- Places three Hall sensors round a turning ring magnet, so that they switch at the right angle without adjustment.
- Datum: the circuit board's face and the motor axis; heights run from the board toward the magnet.
- Sensors: bodies 4 wide, 1.5 thick and 3 high, three legs at 1.27 mm pitch. Their middles belong at radius 11.9 mm, at −60, 0 and 60°, and their undersides 1.3 mm above the board.
- Magnet: 20 mm across, from 1.3 to 4.8 mm high.
- Outside, winding supports stand at radius 14.3 mm at the same angles.
- A brass disc turns 6.5 mm above the board.
- The board is 1.6 mm thick and has 1.4 mm holes at radius 12.2, at −30 and 30°.
- Sensors are glued in, and their legs soldered behind the board. 20,000 a year.

One moulded arc fixes all three sensors to each other, so the mould sets their spacing and not the person who solders them. PA6-GF30 is stiff in thin walls.

- It runs from radius 10.6 to 13.8 mm: 0.6 clear of the magnet and 0.5 of the winding supports.
- Each pocket is open toward the magnet, so no plastic adds to the 1.15 mm gap.
- Pockets are 4.3 mm wide. The 0.15 mm of play a side is 0.7° at radius 11.9.
- The base is 1.3 mm thick and sets the sensors' height. Slots 1 mm wide let the legs through.
- The pocket walls rise to 4.2 mm and back each sensor over most of its height.
- Two 1.2 mm pegs place the arc on the board; glue holds it.

The model, in build123d:

```python
"""Sensor holder. An arc on the board, z = 0, with a pocket for each sensor that is open toward the ring magnet."""

from build123d import *

BOARD_T = 1.6
HALL_ANGLES = (240, 300, 360)  # 120 electrical degrees apart
HALL_R = 11.9
HALL_W = 4
HALL_T = 1.5
HALL_PITCH = 1.27
HOLDER_IN, HOLDER_OUT, HOLDER_BASE, HOLDER_H, HOLDER_W, HOLDER_PLAY = 10.6, 13.8, 1.3, 4.2, 6.2, 0.15
HOLDER_PEG_D = 1.2
HOLDER_PEG_R = 12.2
HOLDER_PEG_ANGLES = (270, 330)
DOWN = (Align.CENTER, Align.CENTER, Align.MAX)


def around(radius, angles, z=0):
    """Places on a circle, each with its x pointing outward."""
    return [Rot(0, 0, a) * Pos(radius, 0, z) for a in angles]


def profile(points):
    """An outline through these corners; a third number rounds that corner."""
    with BuildSketch() as sketch:
        Polygon(*[p[:2] for p in points], align=None)
        for x, y, radius in (p for p in points if len(p) == 3):
            fillet(sketch.vertices().sort_by_distance((x, y, 0))[0], radius)
    return sketch.sketch


def section(points):
    """A half section through (radius, z) corners, to revolve about z."""
    return Plane.XZ * profile(points)


angles = [a - HALL_ANGLES[1] for a in HALL_ANGLES]
pocket_out = HALL_R + HALL_T / 2 + HOLDER_PLAY
with BuildPart() as holder:
    revolve(section([(HOLDER_IN, 0), (HOLDER_OUT, 0), (HOLDER_OUT, HOLDER_BASE), (HOLDER_IN, HOLDER_BASE)]).rotate(Axis.Z, angles[0]), Axis.Z, angles[-1] - angles[0])
    with Locations(*around(HOLDER_IN, angles)):
        Box(HOLDER_OUT - HOLDER_IN, HOLDER_W, HOLDER_H, align=(Align.MIN, Align.CENTER, Align.MIN))
    with Locations(*around(pocket_out, angles, HOLDER_BASE)):
        Box(2 * HALL_T, HALL_W + 2 * HOLDER_PLAY, HOLDER_H, align=(Align.MAX, Align.CENTER, Align.MIN), mode=Mode.SUBTRACT)
    with BuildSketch():  # slots for the legs
        with Locations(*around(HALL_R, angles)):
            SlotCenterToCenter(2 * HALL_PITCH, 1, rotation=90)
    extrude(amount=HOLDER_BASE, mode=Mode.SUBTRACT)
    with Locations(*around(HOLDER_PEG_R, [a - HALL_ANGLES[1] for a in HOLDER_PEG_ANGLES])):
        Cylinder(HOLDER_PEG_D / 2, BOARD_T, align=DOWN)
    chamfer(holder.edges().group_by(Axis.Z)[0], 0.2)

result = holder.part
```
